Cables rise through the middle of a robot's first joint, past a hollow shaft that spins at up to 3,900 rpm. A lining must keep them off it and also close the greased gear case below. Measure z upward from the lower face of the turning hub that holds the lining. The hub is 9 mm thick, has a Ø48 H7 bore and is open above. The spinning bore is Ø36 and reaches down to z −80; at its top the shaft's Ø44 rim stands inside the hub's bore, up to z 1. A fixed lip seal for a 32 mm shaft lies from z −92 to −88. The lining turns with the hub, at up to 470°/s, and is fitted from above. 1,000 a year.

One tube does both jobs: its inside guides the cables and its outside is the seal's track. It is turned from 6061-T6 bar and hard anodised, because a lip would wear a groove in bare aluminium. The rubbing speed is only 8.2 rad/s × 16 mm = 0.13 m/s.

The outside is Ø32 to suit the seal, which leaves 2 mm all round inside the spinning bore. With a 2 mm wall the cables get a Ø28 way. The tube ends at z −95, 3 mm past the seal.

At the top a Ø48.08 head is pressed into the hub's Ø48 bore. It starts at z 2, which leaves 1 mm over the spinning rim. A Ø54 collar, 2 mm thick, rests on the hub and sets the depth. The bore widens to Ø36 at the mouth, and the edges are chamfered where cables pass.

For the seal such a chamfer is too small. At 0.4 mm and 45° it leaves the tube's end Ø31.2, while the free lip of a 32 mm seal is commonly 1 mm or more under the shaft's size: the edge can catch the lip and fold it, out of sight. So the outside of the last 3 mm tapers at 20° to the axis, down to Ø29.8, which enters a lip of Ø31 with 0.6 mm to spare all round. The taper's corner with the Ø32 is polished round before anodising, so that the lip slides over it.

The part in FreeCAD (millimetres):

```python
"""J1 tube."""

import FreeCAD as App
import Part
from FreeCAD import Vector

PRESS = 0.08  # interference of a pressed tube
J1_TUBE_D = 32
J1_TUBE_END, J1_TUBE_TAPER = 29.8, 3  # the end's diameter and the taper's length, for the lip seal; the taper's upper corner is polished round


def turned(profile):
    """Revolves a profile of (diameter, z) about Z."""
    points = [Vector(d / 2, 0, z) for d, z in profile]
    face = Part.Face(Part.makePolygon(points + points[:1]))
    return face.revolve(Vector(0, 0, 0), Vector(0, 0, 1), 360)


EDGE = 0.4  # chamfer on turned edges


def stepped(steps, sense):
    """The (diameter, z) points along steps, with a chamfer on each edge that stands out. sense: 1 outside, -1 in a bore."""
    points = []
    for k, (d, low, high) in enumerate(steps):
        free = [not 0 <= j < len(steps) or sense * (d - steps[j][0]) > 3 * EDGE for j in (k - 1, k + 1)]
        points += [(d - 2 * EDGE * sense, low), (d, low + EDGE)] if free[0] else [(d, low)]
        points += [(d, high - EDGE), (d - 2 * EDGE * sense, high)] if free[1] else [(d, high)]
    return points


outside = ((J1_TUBE_D, -95, 2), (48 + PRESS, 2, 9), (54, 9, 11))
bore = ((28, -95, 7), (36, 7, 11))

(_, end), _, *rest = stepped(outside, 1)  # the taper takes the place of the lower end's chamfer
result = turned([(J1_TUBE_END, end), (J1_TUBE_D, end + J1_TUBE_TAPER), *rest] + stepped(bore, -1)[::-1])
Part.show(result)
```
